- Keeps oil mist and splashes out of a small mains connector base on top of a steel shroud.
- Datum: the shroud's top surface, on the connector's axis; y runs to the rear. The surface ends at y = +4.5 mm.
- The base has a rim that stands on the steel and encloses a space 26.2 mm wide from y = -13.1, open at the rear. Inside the rim its walls stop 1.4 mm above the steel.
- Through the space pass two round screw bosses, 5.6 mm across, at x = ±7.5, y = -7, and the 9 mm head of a cable grommet at x = 0, y = -4.
- Up to about 60 °C.
- One for each cooler, 6,000 a year.

The rim sets the gap at 1.4 mm whatever the screws' torque, so the gasket only has to be soft and a little too thick. Closed-cell nitrile foam resists oil, and 2 mm of it is squeezed by 30 %.

It is a plain die-cut piece, 26 mm wide and 17.5 mm deep, with 1.5 mm corners. It stops at y = +4.5, level with the end of the steel, because foam beyond it would have nothing to press against.

The three holes are cut 0.8 mm smaller than what passes through them: 4.8 mm for the bosses and 8.2 mm for the grommet. The foam hugs each one and closes the way in along it. That also leaves about 1.6 mm of foam between neighbouring holes, enough to handle the piece without tearing if it is fitted with care.

The model, in FreeCAD:

```python
"""Base gasket. It closes the base from below, lies wholly on the shroud, and hugs the two screw bosses and the grommet."""

import FreeCAD as App
import Part
from FreeCAD import Vector

SHROUD_DEPTH = 19.5
BASE_AT = 15
GASKET_W = 26
GASKET_T = 2
GASKET_GRIP = 0.8
BASE_BOSS_D = 5.6
BASE_SCREWS, WIRE_HOLE_AT = [(-7.5, -7), (7.5, -7)], (0, -4)
ROOF_EDGE = SHROUD_DEPTH - BASE_AT  # the gasket ends with the shroud's top surface
BUSH_D = 9
GASKET_HOLES = [(WIRE_HOLE_AT, BUSH_D - GASKET_GRIP), *[(at, BASE_BOSS_D - GASKET_GRIP) for at in BASE_SCREWS]]


def base_plate(width, front, back, r, thickness):
    plate = Part.makeBox(width, back - front, thickness, Vector(-width / 2, front, 0))
    corners = [e for e in plate.Edges if e.BoundBox.ZLength > thickness / 2]
    return plate.makeFillet(r, corners)


gasket = base_plate(GASKET_W, -GASKET_W / 2, ROOF_EDGE, 1.5, GASKET_T)
for at, d in GASKET_HOLES:
    gasket = gasket.cut(Part.makeCylinder(d / 2, GASKET_T, Vector(*at, 0)))

result = gasket
Part.show(result)
```
